- Collects at least 1 L of litter from a suction stream. A cleaner lifts it out and empties it.
- Datum: the bin's middle, at its underside. It stands in a tray whose floor is 15 mm lower.
- Air comes up at (48, 22) mm and leaves downward at (-37, 0), each through a sponge cuff of 31 mm bore that ends 2.4 mm under the bin.
- The way in is 28 mm wide and must not narrow below 27.8 mm.
- Filter: a cartridge 66 mm across and 140 mm high, pushed over a 32 mm pipe up to 50 mm high. Its body begins at 30 mm.
- Cover: screwed by hand at two points 188 mm apart, on a 3 mm gasket squeezed to 2.
- Room: 216 × 118 mm; mouth at most 184 mm up, so that the 35 mm high handle on the cover clears the robot's lid.
- Must not fit in the wrong way round.
- Up to 15 kPa of suction if the hose blocks. 3,000 a year.

Both air ways come from below, so the bin lifts straight off them and no hose has to be undone. It is one ABS moulding with 2.4 mm walls and 1.2° of draft, 160 × 98 mm at the mouth and 184 mm high.

The inlet pipe rises to 130 mm, so litter drops beside it and cannot fall back. About 1.15 L fits below its mouth, beside the filter. Its bore starts at 28.6 mm and widens upward, so nothing wedges; its wall thins from 3.6 mm at the floor to 1.3 mm at the mouth. The outlet pipe is 50 mm high and carries the filter.

Tapered spigots, 13 mm long, press into the cuffs. Four feet, 15 mm high, keep them off the table when the bin is set down. One lower corner is slanted by 22 mm as a key for the tray.

Bosses for M4 inserts stand 2 mm above the flange and set the gasket's squeeze. How far the flat sides bow at 15 kPa is still to be tested.

The model, in CadQuery:

```python
"""Dustbin."""

import math
import cadquery as cq

SWEEP_Y = -55
BIN_THROAT = 28.6
BIN_PIPE_D = 36
BIN_PIPE_H = 130
DRY_BORE = 32
TUB_WALL = 2.4
TUB_DRAFT = 1.2
TUB_FLANGE = 4
BIN_X, BIN_Y, BIN_SIZE = -48, -77, (160, 98, 184, 20)  # width, length, height, corner
LID_EARS = 188
EAR_W = 14
KEY_DEPTH = 22
FOOT_D = 14
FOOT_H = 15
SPIGOT_L = 13
BIN_FEET = [(44, -25), (-62, -31), (-62, 31), (14, 31)]
AIR_X = -85
BIN_OUT_Y = -77
FILTER_PIPE = 50
GASKET_GAP = 2
INSERTS = {4: (5.6, 8.1)}  # heat-set inserts: hole and length by thread

DRY_IN = (0 - BIN_X, SWEEP_Y - BIN_Y)
DRY_OUT = (AIR_X - BIN_X, BIN_OUT_Y - BIN_Y)


def tan(angle):
    return math.tan(math.radians(angle))


def rods(points, d, z0, z1, draft):
    """Round bars, d across at z0, which narrow by draft toward z1."""
    length = abs(z1 - z0)
    rod = cq.Solid.makeCone(
        d / 2,
        d / 2 - length * tan(draft),
        length,
        cq.Vector(0, 0, z0),
        cq.Vector(0, 0, 1 if z1 > z0 else -1),
    )
    return cq.Workplane().pushPoints(points).eachpoint(lambda place: rod.moved(place))


def rounded(w, h, r, z):
    return cq.Sketch().rect(w, h).vertices().fillet(r).moved(cq.Location(cq.Vector(0, 0, z)))


def tub(w, h, r, z0, z1, draft):
    """A rounded box, w x h at z0, which narrows by draft down to z1."""
    less = abs(z1 - z0) * tan(draft)
    return (
        cq.Workplane()
        .placeSketch(rounded(w - 2 * less, h - 2 * less, r - less, z1), rounded(w, h, r, z0))
        .loft(ruled=True)
    )


def key_cut(depth):
    """All that lies outside a tub's slanted corner, or outside a face so deep under it. Turned round in the tray, the tub stands too high for the robot's lid to shut."""
    w, l, h, r = BIN_SIZE
    less = h * tan(TUB_DRAFT)
    w, l, r = w - 2 * less, l - 2 * less, r - less
    back = r - (r - KEY_DEPTH) / math.sqrt(2)
    diagonal = cq.Plane(origin=(w / 2 - back, back - l / 2, 0), xDir=(1, -1, 0), normal=(-1, -1, 0))
    toe = depth * tan(22.5)
    return (
        cq.Workplane(diagonal)
        .polyline([
            (-depth - 30 * tan(1), toe - 30),
            (90, toe - 30),
            (90, toe + 60),
            (60 - depth, toe + 60),
            (-depth, toe),
        ])
        .close()
        .extrude(90, both=True)
    )


w, l, h, r = BIN_SIZE
t = TUB_WALL

# An open tub with a flange, on four hollow feet
room = (
    tub(w - 2 * t, l - 2 * t, r - t, h, t, TUB_DRAFT)
    .faces("<Z").edges().fillet(6 - t)
    .cut(key_cut(t))
)
part = (
    tub(w, l, r, h, 0, TUB_DRAFT)
    .faces("<Z").edges().fillet(6)
    .cut(key_cut(0))
    .union(tub(w + 2 * TUB_FLANGE, l + 2 * TUB_FLANGE, r + TUB_FLANGE, h, h - t, 2))
    .cut(room)
    .union(rods(BIN_FEET, FOOT_D, 0, -FOOT_H, 0.6))
    .cut(rods(BIN_FEET, FOOT_D - 4.4, 0, -FOOT_H, -0.6))
)

# Pipes in the tub, with the tapered spigots under them that seal in the tray's cuffs
part = (
    part
    .union(rods([DRY_IN], BIN_PIPE_D, 0, BIN_PIPE_H, 0.5))
    .union(rods([DRY_IN], DRY_BORE + 2, 0, -SPIGOT_L, 5))
    .cut(rods([DRY_IN], BIN_THROAT, -SPIGOT_L, BIN_PIPE_H, -0.5))
    .union(rods([DRY_OUT], DRY_BORE, 0, FILTER_PIPE, 0.6))
    .union(rods([DRY_OUT], DRY_BORE + 2, 0, -SPIGOT_L, 5))
    .cut(rods([DRY_OUT], DRY_BORE - 4.4, -SPIGOT_L, FILTER_PIPE, 0.6))
)

# An ear on each short side of the tub's mouth
inner, tip = w / 2, (LID_EARS + EAR_W) / 2
ear = (
    cq.Workplane(origin=(inner, 0, h - t))
    .box(tip - inner, EAR_W, t, centered=(False, True, False))
    .edges("|Z and >X").fillet(EAR_W / 2 - 1)
)

# For the inserts of the lid's thumb screws; their tops set the gasket's squeeze.
ears = [(-LID_EARS / 2, 0), (LID_EARS / 2, 0)]
top = h + GASKET_GAP
hole_d, insert_l = INSERTS[4]
result = (
    part
    .union(ear)
    .union(ear.mirror("YZ"))
    .union(rods(ears, 10.4, h, top, 1))
    .union(rods(ears, 10.4, h, top - insert_l - TUB_WALL, 1))
    .cut(cq.Workplane(origin=(0, 0, top)).pushPoints(ears).circle(hole_d / 2).extrude(-insert_l))
)
```
